A home cabinet shows a wood-look upright at its left front edge. Design that upright. Datum: x leftwards from the edge of the front opening, y back from the cabinet's front plane, z up from the floor.

- Cabinet side behind it: x 18 to 34, front edge at y = 16, z 5 to 1,129. Its 8 mm dowels stand 10 mm forward at x = 26, z = 160, 480, 780 and 1,050.
- Base rail: two 8 mm dowels enter 10 mm from x = 0, at y = 8, z = 60 and 84.
- Base board in front: one 8 mm dowel reaches back to y = 20, at x = 10, z = 29. It carries up to 280 N, half the empty cabinet's weight, when the cabinet is about to tip forwards.
- Shelf notches end at x = -0.5 and y = 16.5, with a 3.5 mm corner radius.
- Drawer edges lie at x = -3; the gap should be 2 to 4 mm.
- 3,000 a year, for indoor use.

The piece has to fill the corner between the side, the opening and the front plane, so it becomes a plain strip 34 x 16 mm and 1,124 long. MDF suits this: it is ripped to one section, drilled, and wrapped in wood-decor foil, with no joint to see.

The rear edge beside the opening is rounded to 3 mm. A sharp corner would lie 4.2 mm from the centre of the notches' 3.5 mm radius and foul every notch; rounded, it keeps 0.5 mm all round.

Dowel holes from behind are 11 deep, which leaves 5 mm of sound face. The base board's dowel is the exception. It reaches 20 mm back, more than the strip's thickness, so its hole goes right through, in the part that overhangs the side. There 280 N on 8 x 16 mm gives 2.2 N/mm².

CAD program (CadQuery, mm):

```python
"""Left stile. Here x runs to the right, against the brief's x: the strip lies from x = -34 to 0."""

import cadquery as cq

BOARD = 16
THICK = 18
WIDTH = 1000
STILE_W = 34
PLINTH_H = 108
BAY_H = 500
GLIDE_H = 5
STILE_R = 3
OUTER = WIDTH / 2 - THICK
SIDE_X = OUTER - BOARD / 2
OPENING = OUTER - STILE_W
FLOOR_Z = GLIDE_H + PLINTH_H
MIDDLE_Z = FLOOR_Z + BAY_H + BOARD / 2
HEAD_Z = MIDDLE_Z + BOARD / 2 + BAY_H
PLINTH_DOWEL_X, PLINTH_DOWEL_Z = OPENING + 10, 24  # through the stile, which so bears on the base board
RAIL_END_DOWELS = (13, 37)
STILE_DOWEL_Z = (160, 480, 780, 1050)
DOWEL_D = 8
DOWEL_IN = 10

back = cq.Workplane("ZX", origin=(0, BOARD, 0))
inner_edge = cq.Workplane("YZ")

part = (
    cq.Workplane("XY", origin=(-STILE_W, 0, GLIDE_H))
    .box(STILE_W, BOARD, HEAD_Z - GLIDE_H, centered=False)
    .edges("|Z and >X and >Y")
    .fillet(STILE_R)
)
part = (
    part.copyWorkplane(back)
    .pushPoints([(z, OPENING - SIDE_X) for z in STILE_DOWEL_Z])
    .hole(DOWEL_D, DOWEL_IN + 1)
)
part = (
    part.copyWorkplane(inner_edge)
    .pushPoints([(BOARD / 2, FLOOR_Z - BOARD - down) for down in RAIL_END_DOWELS])
    .hole(DOWEL_D, DOWEL_IN + 1)
)
part = (
    part.copyWorkplane(back)
    .pushPoints([(GLIDE_H + PLINTH_DOWEL_Z, OPENING - PLINTH_DOWEL_X)])
    .hole(DOWEL_D)
)

result = part
```
